When a toy robot has bowed right down, this feeler must touch the floor before the soles do and push a lever inside the torso. It hangs from the lever's 2.2 mm pin, which has 3.2 mm of free length between a shoulder and the pin's end; a wall stands 3.4 mm from the shoulder. At full bow the pin is about 82 mm above the soles with both feet down, and up to 5 mm more when the crank has one foot lower. On the way down the feeler runs through a guide on the right shin, an opening 4.2 mm fore and aft by 9.3 mm across. Setting the lever takes about 0.2 N and moves the pin 3.7 mm; once the pin is pushed about 1.3 mm, the lever's detent draws it on. But the whole robot, 1.7 N, may come down on the feeler. A child fits it from the front by hand, and takes it off again for somersaults. Yearly need: 100,000.

With the pin 82 mm up, a bar of 90 mm, tilted in its guide, stands about 4 to 7 mm beyond the soles, enough to set the lever before they land. With one foot cranked lower only 0.3 to 2 mm are left. The detent needs 1.3 mm, so at some crank angles the soles land before the lever is set. Whether it is still set as the robot settles is to be tested; if not, the bar must be 1.5 mm longer.

It is a plain acetal moulding, 3 mm wide and 2.8 mm thick. The guide leaves it 0.6 mm on each side fore and aft, and 2.8 mm fits between shoulder and wall. As a strut it buckles at about π² × 2,600 × 5.5 / 90² = 17 N, ten times the robot's weight. A hard sideways knock can still bend it.

The top is an eye, 4.8 mm across with a 2.4 mm bore, so it swings freely on the pin. Its rear is open through a throat of 1.9 mm. The lower jaw stands on the bar and hardly gives, so the upper one, a curved beam 1.2 mm thick, gives nearly 0.3 mm as the pin snaps in. That strains it by about 3 %, and acetal stands only 2 to 4 % again and again. With a throat of 1.7 mm the jaw would have to give 0.5 mm, at about 4 to 5 %. The model below still has the bar of 90 mm. The throat flares outward to guide the pin. Outline and eye are the same all through the thickness, so the mould is simple.

The part in CadQuery (millimetres):

```python
"""Leg sensor. Its eye clips on the lever from the front, and pulls off again for somersaults.

Drawn about the pin's axis: X forward, Y up, Z along the pin. The pin's shoulder is at Z = 3.7, the wall at Z = 0.3.
"""

import cadquery as cq

PLAY = 0.2
WAIST = (0, 0)
HOOK_D = 2.2
ROD_X, ROD_W, ROD_EYE, ROD_THROAT = (0.7, 3.5), 3, 4.8, 1.9  # a narrower throat overstrains the upper jaw
ROD_L = 90

thickness = ROD_X[1] - ROD_X[0]
base = cq.Workplane("XY", origin=(0, 0, ROD_X[0]))

eye = base.moveTo(*WAIST).circle(ROD_EYE / 2).extrude(thickness)
hole = base.moveTo(*WAIST).circle((HOOK_D + PLAY) / 2).extrude(thickness)
throat = (
    base.polyline([
        (0, ROD_THROAT / 2),
        (-1.5, ROD_THROAT / 2),
        (-2.6, 1.4),
        (-2.6, -1.4),
        (-1.5, -ROD_THROAT / 2),
        (0, -ROD_THROAT / 2),
    ])
    .close()
    .extrude(thickness)
)

bar = (
    base.moveTo(0, -ROD_L / 2)
    .rect(ROD_W, ROD_L)
    .extrude(thickness)
    .edges("|Z")
    .fillet(1.2)
    .union(eye)
    .cut(hole)
    .cut(throat)
)

result = bar
```
